- One side of a racing quadcopter's camera guard; it also holds the camera at its set tilt. The same piece must serve left and right.
- Datum: the camera's pivot; (rearward, upward) in mm.
- M3 standoffs to the other side: (−23.8, 1.6), (−11.6, 23.3), (−0.9, 16.9), (25.3, 1.2), (±18, −13.3).
- Camera: a 2.8 mm round screw head, 1.4 mm high, turns at the pivot and must not stand out. An M2 clamp screw with a 5 mm head sits 9.6 mm behind it, level at zero tilt. Provide 0 to 55 degrees of up-tilt for shorter lenses; the lens below is stopped by the front standoff at 25 degrees and by the top one at 40.
- Lens: 16.5 mm across, face 27.5 mm ahead of the pivot.
- Ties for a video transmitter pass through near the sloping upper rear edge.
- Screw heads below reach −17.4.
- Load: 100 N on any edge, and 100 N inward on the face, 3.2 mm above the pivot. 1,000 a year.

Knocks come from any direction in the plate's plane, so it is quasi-isotropic carbon, 2 mm thick and routed. A flat piece with plain through holes fits either side.

The outline runs 3.2 mm outside the standoffs' centres and bows forward beside the lens. The lens's lower rim still stands 0.8 mm proud at 35 degrees of tilt, and more at lower tilts. The lower edge, at −16.5, clears the screw heads by 0.9 mm.

The pivot is a 3 mm hole, and the 1.4 mm head stays 0.6 mm below the face. The clamp screw runs in a 2.4 mm slot on a 9.6 mm radius, from level to 55 degrees below; its 5 mm head spans the slot. The 5 mm standoffs end the tilt sooner: this lens meets the front one with its 12 mm barrel at 25 degrees, and the top one with its head at 40. With a lens short enough to pass both, the camera's 14.5 mm neck meets the standoff at (−0.9, 16.9) at 52 degrees and would overlap it by 0.8 mm at 55. For the last 3 degrees that standoff is therefore refitted 24 mm down the slit, at (19.7, 4.5), where it clears the camera's 26 mm case by at least 2.8 mm. It can't slide there past the case, so it is unscrewed and put back from above.

A 3.2 mm slit along the upper rear edge takes the ties, and one standoff screw sits in its top end, or near its lower end for tilts over 52 degrees. There its 5.7 mm head lies 0.8 mm from the rear standoff's screw head, and the ties pass above it. The strip outside it is 2.2 mm wide and 25.5 mm long: (100 × 25.5 / 8) / (2 × 2.2² / 6) = 198 MPa, against 550. For the inward push, take the front and rear standoffs alone as supports, 49.1 mm apart, and the 22 mm of plate above and below the pivot hole: (100 × 49.1 / 4) / (22 × 2² / 6) = 84 MPa.

Two windows save mass. Their 0.8 mm corners suit a small cutter.

CAD program (build123d, mm):

```python
"""Side plate. Its edge runs one rim's width outside the standoffs, a little more along the slit, and bows forward to shield the lens."""

from build123d import *

CLEAR = 3.2
CAMERA_CLEAR = 2.4
SIDE_T = 2
TAB_HOLE_Y = 18
PIVOT_OVER_TABS = 13.3
TOP, REAR, FRONT = Vector(-11.6, 23.3), Vector(25.3, 1.2), Vector(-23.8, 1.6)
LOW_FRONT, LOW_REAR = Vector(-TAB_HOLE_Y, -PIVOT_OVER_TABS), Vector(TAB_HOLE_Y, -PIVOT_OVER_TABS)
RIM, BROW_R, CHIN_R = 3.2, 22.5, 70
SLOPE = (REAR - TOP).normalized()
SLIT_FROM, SLIT_L, RAIL = 12.5, 25.5, 2.2
RAIL_OUT = CLEAR / 2 + RAIL - RIM
PEAK, HEEL = TOP + Vector(RAIL_OUT / -SLOPE.Y, 0), REAR + Vector(0, RAIL_OUT / SLOPE.X)
UPPER = TOP + SLOPE * SLIT_FROM
SPARE_HOLE, SPARE_D = (-22.5, 11.2), 2.5
PIVOT_HOLE, LOCK_R, LOCK_ARC = 3, 9.6, 55
UPPER_WINDOW = [(-16.8, 11.3), (-7.3, 15.1), (5.5, 8.5), (-10.3, 8.5)]
LOWER_WINDOW = [(-19.3, 6.4), (-13, 1.5), (-6.6, -10.4), (-18, -3.6)]
WINDOW_R = 0.8
LOW_STANDOFFS = [LOW_FRONT, LOW_REAR]

with BuildPart() as plate:
    with BuildSketch():
        with BuildLine():
            Polyline(TOP, PEAK, HEEL, REAR, LOW_REAR, LOW_FRONT)
            RadiusArc(LOW_FRONT, FRONT, CHIN_R)
            RadiusArc(FRONT, TOP, BROW_R)
        make_face()
        offset(amount=RIM)
    extrude(amount=SIDE_T)
    with BuildSketch() as windows:
        Polygon(*UPPER_WINDOW, align=None)
        Polygon(*LOWER_WINDOW, align=None)
        fillet(windows.vertices(), WINDOW_R)
    extrude(amount=SIDE_T, both=True, mode=Mode.SUBTRACT)
    with BuildSketch():
        # The upper standoff's screw sits in the slit's top end; over 52 degrees of tilt it is refitted 24 further down
        SlotCenterPoint(UPPER + SLOPE * SLIT_L / 2, UPPER, CLEAR)
        with BuildLine(mode=Mode.PRIVATE) as lock_path:
            CenterArc((0, 0), LOCK_R, -LOCK_ARC, LOCK_ARC)
        SlotArc(lock_path.edge(), CAMERA_CLEAR)
    extrude(amount=SIDE_T, both=True, mode=Mode.SUBTRACT)
    with Locations(FRONT, TOP, REAR, *LOW_STANDOFFS):
        Hole(CLEAR / 2)
    Hole(PIVOT_HOLE / 2)
    with Locations(SPARE_HOLE):
        Hole(SPARE_D / 2)

result = plate.part
```
